Thin servo leads on a hand prosthesis meet in a splice on the back of the hand. They need a surface to lie on, clear of the skin, in the open bay of a welded stainless rod frame.

The bay slopes as one plane. Its datum is the front rod's bend, x to the elbow, y down the slope toward the thumb:
- the front rod, 6 mm thick, runs along x = 0 to 2;
- the rear rod, 5 mm thick, starts at (29, 0) and runs off at about 45°;
- a third rod, 5 mm thick, runs from (14, 36) to (43, 10);
- all tops are level, and at y = 0 the frame bends into another plane.

The splice is 12 × 16 mm and 2.8 mm high, centred near (6.5, 17), and is held by 25 mm adhesive tape. A finger may press on the surface with 20 N. Mass counts: 10 g at most. Two a year.

Only leads and a stray finger load this part, so thin sheet will do. 0.8 mm stainless 304 welds to the rods and is laser-cut flat.

It starts at y = 0, where the frame bends, so it needs no fold of its own. From there it reaches 36 mm toward the thumb. One edge lies on the front rod and one corner on the rear rod. The far edge runs along the third, just past that rod's crest, and is welded to it with a short bead; so the plate is carried on three sides. An edge 2 mm short of the crest would hang 1 mm clear of the round rod, with nothing under it. The outline has seven corners, rounded to 1.5 mm because leads and hands pass over them; one side has a notch.

A 20 N press in the middle of the 29 mm span gives 145 N mm. Taken by a strip 20 mm wide, that is 68 MPa, far below yield. The area is about 860 mm², which makes 5.5 g.

CAD program (build123d, mm):

```python
"""Back plate. The brief's datum lies at (24, 10) here, and the face on the rods at z = 0."""

import math
from build123d import *

BACK_PLATE = [(21.5, 10), (55, 10), (55, 15.5), (41, 30), (48.5, 37), (38.5, 46), (21.5, 38)]  # the far edge lies just past the third rod's crest
BACK_PLATE_T = 0.8


def polar(radius, angle, centre=(0, 0)):
    return centre[0] + radius * math.cos(math.radians(angle)), centre[1] + radius * math.sin(math.radians(angle))


def tangent(a, b):
    """The straight from circle a to circle b, each (x, y, radius). A positive radius is passed anticlockwise."""
    heading = math.degrees(math.atan2(b[1] - a[1], b[0] - a[0]) - math.asin((b[2] - a[2]) / math.dist(a[:2], b[:2])))
    return polar(a[2], heading - 90, a), polar(b[2], heading - 90, b), heading


def turned(before, after, radius):
    """The angle through which a path turns on a circle, with its sign."""
    turn = (after - before + 1) % 360 - 1 if radius > 0 else -((before - after + 1) % 360 - 1)
    return turn if radius else 0


def hull(*circles, plane=Plane.XY):
    """The face inside a band laid anticlockwise round circles (x, y, radius); a negative radius is a hollow, none a corner."""
    circles = [(*c, 0)[:3] for c in circles]
    runs = [tangent(a, b) for a, b in zip(circles, circles[1:] + circles[:1])]
    with BuildSketch(plane) as sketch:
        with BuildLine():
            for circle, before, after in zip(circles, runs[-1:] + runs, runs):
                turn = turned(before[2], after[2], circle[2])
                if abs(turn) > 1e-4:
                    ThreePointArc(before[1], polar(circle[2], before[2] - 90 + turn / 2, circle), after[0])
                Line(after[0], after[1])
        make_face()
    return sketch.sketch


def corners(*points):
    """Circles for hull() that round the corners (x, y, radius) of an anticlockwise polygon."""
    out = []
    for a, b, c in zip(points[-1:] + points, points, points[1:] + points[:1]):
        radius = b[2] if len(b) > 2 else 0
        into, away = (Vector(b[:2]) - Vector(a[:2])).normalized(), (Vector(c[:2]) - Vector(b[:2])).normalized()
        centre = Vector(b[:2]) + (away - into).normalized() * radius / math.cos(math.radians(into.get_angle(away)) / 2)
        out.append((centre.X, centre.Y, math.copysign(radius, into.cross(away).Z)))
    return out


def outline(*points, plane=Plane.XY):
    return hull(*corners(*points), plane=plane)


with BuildPart() as plate:
    extrude(outline(*[(*p, 1.5) for p in BACK_PLATE]), BACK_PLATE_T, dir=(0, 0, 1))

result = plate.part
```
